This is the larger part of a 250 VA transformer's iron core: it carries the coil and most of the flux path. The coil has 700 turns on 400 V at 50 Hz, its bobbin has a bore of 32.4 x 60.5 mm and stands 47.6 mm high between the yokes, and the wound coil reaches 31 mm to each side of the bore's axis. A straight yoke, 96 mm long and 60 mm deep, closes the core on top, where both sides can be reached; a steel foot lies below. The air is at 40 C and iron loss should stay near 9 W for the whole core. Yearly need: 30,000.

Flux comes first: 400 / (4.44 x 50 x 700) = 2.57 mWb. A centre leg 32 mm wide with 115 sheets of 0.5 mm has 1,840 mm2 of iron, so it runs at 1.40 T. The flux divides, so the outer legs and the yoke need only 16 mm.

The windows are 16 x 48 mm. They leave 0.4 mm over the bobbin's height and 1 mm beside the coil. Two such windows end to end are 96 x 16 mm, exactly one closing yoke, so stamping wastes almost nothing. Insulated M400-50A sheets limit eddy currents and interlock in the die.

At the top of each outer side, the edge forms half of a bead sunk in a 0.6 mm groove. The torch fuses it without filler. Two 5.5 mm holes lie in the lower corners.

The model, in CadQuery:

```python
"""E stack."""

import math

import cadquery as cq

CORE_W, STACK = 96, 60
TONGUE, YOKE, WINDOW_H = CORE_W / 3, CORE_W / 6, CORE_W / 2
CORE_HOLE, CORE_HOLE_SPAN = 5.5, 80
SEAM_W, SEAM_DEPTH = 2.6, 0.6

# Sunk beads, which the torch fuses without filler
bead_r = SEAM_W**2 / (8 * SEAM_DEPTH) + SEAM_DEPTH / 2
bead_x = CORE_W / 2 - bead_r
half_angle = math.asin(SEAM_W / 2 / bead_r) / 2

# Half of the E, from the middle of the tongue outwards
half = (
    cq.Workplane("XZ")
    .moveTo(0, 0)
    .lineTo(TONGUE / 2, 0)
    .lineTo(TONGUE / 2, -WINDOW_H)
    .lineTo(TONGUE / 2 + YOKE, -WINDOW_H)
    .lineTo(TONGUE / 2 + YOKE, 0)
    .lineTo(CORE_W / 2, 0)
    .threePointArc(
        (bead_x + bead_r * math.cos(half_angle), -bead_r * math.sin(half_angle)),
        (CORE_W / 2 - SEAM_DEPTH, -SEAM_W / 2),
    )
    .lineTo(CORE_W / 2, -SEAM_W / 2)
    .lineTo(CORE_W / 2, -WINDOW_H - YOKE)
    .lineTo(0, -WINDOW_H - YOKE)
    .close()
    .moveTo(CORE_HOLE_SPAN / 2, -WINDOW_H - YOKE / 2)
    .circle(CORE_HOLE / 2)
    .extrude(STACK / 2, both=True)
)

stack = half.mirror("YZ", union=True)

result = stack
```
